Design the protective skin for one segment of a linear motor's magnet track. It keeps grit and chips off brittle magnets and gives a surface that can be wiped.
- Segments follow each other every 240 mm.
- Each has 24 magnets, 4 mm high and 50 mm long across the track, on a steel plate. A plastic frame around them is 238 × 60 mm and 3 mm high.
- The motor's moving half passes 1.0 mm above the magnets. At least 0.7 mm of that must stay free.
- Screw heads stand on the plate from 31.5 mm either side of the centre line.
- The skin must not short-circuit the magnets' field.
- The magnets can't be drilled.
- 1,200 a year.

Only 0.3 mm of height is available, and a magnetic sheet would lead the field from pole to pole. So the skin is 0.2 mm foil of 304 stainless steel, bonded to the magnets, which leaves 0.8 mm free. Laser cutting and two folds need no die of their own.

Flat foil would leave bare edges that can catch and lift. Both long edges are therefore folded down 3.7 mm. They reach past the frame's top edge to 0.5 mm above the steel plate, so they never hold the foil off the magnets. The channel is 60.6 mm wide inside, 0.3 mm clear of the frame on each side. Outside it measures 61 mm and stays 1 mm from the screw heads. A length of 239.6 mm leaves 0.4 mm between neighbouring skins.

CAD program (build123d, mm):

```python
"""Track cover. Non-magnetic foil whose folds reach over the frame; its top lies on z = 0."""

from build123d import *

POLE_PITCH = 10
POLES = 24
SEGMENT_PITCH = POLES * POLE_PITCH
FRAME_WIDTH = 60
FOIL_THICK, FOIL_FOLD, FOIL_RADIUS, FOIL_PLAY, FOIL_LENGTH = 0.2, 3.7, 0.3, 0.3, SEGMENT_PITCH - 0.4


def channel_section(width, height, thick, radius):
    """A folded U, open downward, with the outside of its back on v = 0."""
    with BuildSketch() as section:
        Rectangle(width, height, align=(Align.CENTER, Align.MAX))
        fillet(section.vertices().group_by(Axis.Y)[-1], radius + thick)
        with Locations((0, -thick - height)):
            RectangleRounded(width - 2 * thick, 2 * height, radius, mode=Mode.SUBTRACT)
    return section.sketch


with BuildPart() as foil:
    extrude(Plane.YZ * channel_section(FRAME_WIDTH + 2 * (FOIL_PLAY + FOIL_THICK), FOIL_FOLD, FOIL_THICK, FOIL_RADIUS), FOIL_LENGTH / 2, both=True)

result = foil.part
```
